The dirt bin in the base of a robot vacuum has its air passages on top, as open channels between ribs. A flat lid snaps over them and comes off for cleaning. This part seals between the two. Origin at the middle of the lid's left edge.

- Lid's underside: flat, 145 x 115 mm, corners of 6.6 mm on the left and 23 mm on the right.
- The bin's rim (2 mm wide) and all its ribs (about 1.6 mm wide) end in one plane, 2.1 mm under the lid.
- The rim has one gap, 20 mm wide, on the left from y = -32 to -12, where the cleaned air leaves. A gasket in the base seals round this port, against the bin's wall and the edges of lid and sheet.
- Two 3.2 mm pegs stand on the lid at (10.6, -46) and (128.6, 32) and enter the bin.
- Neighbouring channels carry dirty and cleaner air, so no rib may leak.
- It must survive wiping, and stay put when the lid is off.
- One to a bin; 200,000 bins a year.

A seal that followed only the rim would leave the ribs open, and one that followed every rib would be a floppy lattice, hard to place. So I cover the whole underside with one sheet of closed-cell foam; open cells would leak under the ribs and soak up water when wiped. Rim and ribs press their own lines into it, wherever they run, and the sheet forms the roof of the channels.

It is 3 mm thick in a space of 2.1 mm, so everything that touches it sinks in by 0.9 mm, or 30 per cent. The outline is the lid's own, which makes it easy to lay on by hand. Two holes of 3.4 mm pass the pegs and also align the sheet while it is stuck down.

The adhesive back holds it over the full area, so it stays on the lid during cleaning and suction can't pull it into a channel. It is die-cut; the small slugs from the holes are the only cuts inside the outline.

The model, in build123d:

```python
"""Cup gasket. On the lid's underside; the bin's rim and ribs press into it.

The middle of the lid's left edge is at x = 21.4, y = 0. The face at z = 3 carries the adhesive, the one at z = 0 meets the bin.
"""

import functools
import math
from build123d import *

DRAFT = 0.5
GASKET_T = 3
TOWER_HALF = (171.5, 62.5)
TOWER_CORNER = 28
BAND_HIGH = 151
CUP_LEFT = 20
CUP_INSET = 3.5
CUP_TOP = 275.5
LID_PEGS = [(32, -46), (150, 32)]


def lean(height, draft=DRAFT):
    """How far a drafted wall moves over this height."""
    return height * math.tan(math.radians(draft))


def discs(d, *spots):
    with BuildSketch() as s:
        with Locations(*[p[:2] for p in spots or [(0, 0)]]):
            Circle(d / 2)
    return s.sketch


def outline(*points):
    """A polygon; a point with a third number has its corner rounded."""
    flat = [p[:2] for p in points]
    area = sum(a[0] * b[1] - a[1] * b[0] for a, b in zip(flat, flat[1:] + flat[:1]))
    with BuildSketch() as s:
        Polygon(*(flat if area > 0 else flat[::-1]), align=None)
        for p in points:
            if len(p) > 2:
                fillet(s.vertices().sort_by_distance((p[0], p[1], 0))[0], p[2])
    return s.sketch


ACROSS = {"x": (Plane.YZ, 1), "y": (Plane.XZ, -1), "z": (Plane.XY, 1)}


def prism(sketch, start, end, draft=0, along="z"):
    """The sketch, extruded from start to end; on the way its sides lean in by draft, or out if that is negative. Of a list of sketches, what they share."""
    if isinstance(sketch, list):
        return functools.reduce(lambda a, b: a & b, [prism(s, start, end, draft, along) for s in sketch])
    plane, sign = ACROSS[along]
    plane, way = plane.offset(sign * start), plane.z_dir * sign * (end - start)
    solids = [Solid.extrude(plane * face, way) for face in sketch.faces()]
    if draft:
        neutral = Plane(plane.origin, z_dir=way)
        solids = [s.draft([f for f in s.faces() if abs(f.normal_at().dot(plane.z_dir)) < 0.5], neutral, draft) for s in solids]
    return Part(solids)


def pad(sketch, start, end, draft=0, along="z"):
    add(prism(sketch, start, end, draft, along))


def cup_plan(z, inset=0):
    """The bin's outline at this height, less the inset; its walls lean in by 0.5 degrees toward the top."""
    inset += lean(z - BAND_HIGH)
    x, y, corner = TOWER_HALF[0] - CUP_INSET - inset, TOWER_HALF[1] - CUP_INSET - inset, TOWER_CORNER - CUP_INSET - inset
    left = CUP_LEFT + inset
    return outline((left, -y, 8 - inset), (x, -y, corner), (x, y, corner), (left, y, 8 - inset))


with BuildPart() as gasket:
    pad(cup_plan(CUP_TOP, 0.3) - discs(3.4, *LID_PEGS), 0, GASKET_T)

result = gasket.part
```
